Each fork of our stacker has a sensor at its tip, fed by a 4 mm cable. The fork is hollow and open underneath, and the support leg with its wheels moves in and out of it. The cable needs protection along the fork.

Measure from the fork's upright face toward the tip. The cable enters at 0 and leaves through a 14 mm hole in the fork's inner blade, centred at 890 mm; it needs room to bend into that hole at 12.5 mm radius. The only free lane is the 8 mm gap between the fork's side wall and the blade. The side wall starts at 60 mm; before that, the lane is open beside the blade. Splinters, dust and film scraps get in there. Fitters must be able to pull a new cable through. Two per truck makes 400 a year.

With only 8 mm between side wall and blade, the protection has to be thin and still stand up to splinters. A steel tube of 7 x 1 mm fits the gap with 1 mm to spare. Its 5 mm bore leaves the 4 mm cable loose enough to be drawn out and replaced.

The tube is straight, so precision S235 tube is simply sawn to length; there is nothing to bend. A plain saw cut would end the bore in sharp edges, though, and with only 0.5 mm of room all round they would cut the cable's jacket as it is pulled through. Both mouths are therefore deburred and countersunk from 5 to 6 mm before the tube is tacked in, which leaves half of the 1 mm wall standing at the ends. At 860 mm it ends 30 mm short of the middle of the blade's hole. The cable can then turn through that hole at its own radius and isn't forced round the tube's end. Mild steel can be tacked to the fork's side wall and coated with it, which needs no clips in a gap that has no room for them.

The part in CadQuery (millimetres):

```python
"""Fork conduit. Tack-welded to the inside of the fork's side wall, it carries the tip sensor's cable. z runs from the fork's upright face toward the tip."""

import cadquery as cq

CONDUIT_D, CONDUIT_WALL, CONDUIT_L = 7, 1, 860
SMALL_LEAD_IN = 0.5  # countersink at both mouths, so that the cable's jacket isn't cut as it is pulled through

outer = CONDUIT_D
inner = CONDUIT_D - 2 * CONDUIT_WALL

result = (
    cq.Workplane("XY")
    .circle(outer / 2)
    .circle(inner / 2)
    .extrude(CONDUIT_L)
    .faces("<Z or >Z")
    .edges(cq.selectors.RadiusNthSelector(0))
    .chamfer(SMALL_LEAD_IN)
)
```
